The beam of a gantry robot is a steel tube whose far end is closed by a removable cover. The cover has to come off whenever guide blocks are slid on or off the rails. The tube's wall is too thin to take the screws end-on, so a part inside the tube's mouth must hold them.

- Tube: 200 × 200 mm outside, 8 mm wall, inner corners of 4 mm radius.
- Cover: 12 mm thick, 5 kg, lying flat on the tube's end.
- Four M8 × 25 screws on a 100 mm square about the tube's centre.
- The part may not stand out beyond the tube's end.
- It stays in the tube for good and must survive repeated screwing.
- 30 a year.

What's needed is a threaded wall just inside the tube. A plate of S235, 12 mm thick, is laser-cut to 184 × 184 mm, the tube's nominal bore, and dressed to fit before it is welded in flush with the end. Its corners have a 5 mm radius, a little more than the tube's 4 mm, so they don't jam.

The seam can only be laid from outside, where the cover must lie flat. On a square edge the bead would stand proud, and grinding it off would leave little weld. The plate's outer edge therefore has a 4 mm bevel all round; the seam fills it and is then ground flush with the tube's end.

The screws reach 25 - 12 = 13 mm past the cover, so they use the full 12 mm of thread, one and a half diameters. That is ample for a 5 kg cover that comes off now and then. The four M8 holes are tapped after welding, which keeps them square to the cover and free of spatter. The middle has a 60 mm hole.

CAD program (build123d, mm):

```python
"""Bridge bulkhead."""

from build123d import *

WALL = 8
THIN = 12


def grid(dx, dy, x=0, y=0):
    return [(x + i * dx / 2, y + j * dy / 2) for i in (-1, 1) for j in (-1, 1)]


BRIDGE_END_SCREWS = grid(100, 100)
BRIDGE = 200


def drilled(face, points, d, depth=None):
    with Locations(face), Locations(*points):
        Hole(d / 2, depth)


w = BRIDGE
h = BRIDGE
thickness = THIN
screws = BRIDGE_END_SCREWS
hole = 60
x = 0
d = 8

with BuildPart() as part:
    with BuildSketch():
        RectangleRounded(w - 2 * WALL, h - 2 * WALL, 5)
        with Locations((x, 0)):
            Circle(hole / 2, mode=Mode.SUBTRACT)
    extrude(amount=thickness)
    chamfer(part.faces().sort_by(Axis.Z)[-1].outer_wire().edges(), 4)  # filled by the seam, which is ground flush
    drilled(Pos(Z=thickness), screws, d)

result = part.part
```
